In a servo motor's holding brake, this disc is squeezed between two flat plates and stops the shaft.

1. It rides on a hub with 20 involute teeth, module 2, pressure angle 20°, 44 mm over the tips, 35 mm at the roots and 16 mm long. The hub's teeth are 0.04 mm thinner than standard.
2. It must slide freely along the hub, with under 0.3° of play there.
3. A friction ring, 96 x 76 x 1.5 mm, is bonded to each face. With both rings it is 6.8 mm thick.
4. It carries 52 N m. When released, it has 0.25 mm to share between both sides.
5. 400 a year.

With only 0.25 mm of freedom, flatness matters as much as strength. I laser-cut a ring from C45 plate, broach the teeth and grind both faces to a thickness of 3.8 mm.

The tooth spaces are 0.04 mm wider than standard. With the hub's thinner teeth that makes 0.08 mm at a radius of 20 mm, or 0.23°: loose enough to slide, and inside the limit.

At the teeth, 52 N m is 2,600 N. Spread over 20 teeth, 3.4 mm high and 3.8 mm wide, it presses with 10 MPa. Even if only half the teeth touch, 20 MPa is light for C45, so the thin disc needs no thicker boss in the middle. The spaces reach 0.3 mm past the hub's tips, so only the flanks touch.

The outside is 96 mm, the same as the friction rings, which gives them backing over their full width.

The part in build123d (millimetres):

```python
"""Brake disc."""

import math
from build123d import *

DISC_T = 3.8
LINING_D = 96
MODULE, TEETH, BACKLASH = 2, 20, 0.04  # the backlash is taken off the teeth of both hub and disc


def polar(r, angle):
    return (r * math.cos(math.radians(angle)), r * math.sin(math.radians(angle)))


def involute_teeth(root, tip, thicker):
    """The outline of the hub's teeth between two radii, with their thickness changed by so much."""
    pitch, pressure = MODULE * TEETH / 2, math.radians(20)
    base = pitch * math.cos(pressure)

    def half(r):
        roll = math.acos(min(base / r, 1))
        return math.degrees((math.pi * MODULE / 2 + thicker) / (2 * pitch) + math.tan(pressure) - pressure - math.tan(roll) + roll)

    with BuildSketch(mode=Mode.PRIVATE) as wheel:
        with BuildLine():
            for at in (360 * i / TEETH for i in range(TEETH)):
                for side in (-1, 1):
                    Line(polar(root, at + side * half(base)), polar(base, at + side * half(base)))
                    ThreePointArc(*[polar(r, at + side * half(r)) for r in (base, pitch, tip)])
                ThreePointArc(polar(tip, at - half(tip)), polar(tip, at), polar(tip, at + half(tip)))
                ThreePointArc(polar(root, at + half(base)), polar(root, at + 180 / TEETH), polar(root, at + 360 / TEETH - half(base)))
        make_face()
    return wheel.sketch


def disc_bore():
    pitch = MODULE * TEETH / 2
    return involute_teeth(pitch - 0.7 * MODULE, pitch + 1.15 * MODULE, BACKLASH)


with BuildPart() as disc:
    with BuildSketch():
        Circle(LINING_D / 2)
        add(disc_bore(), mode=Mode.SUBTRACT)
    extrude(amount=DISC_T)

result = disc.part
```
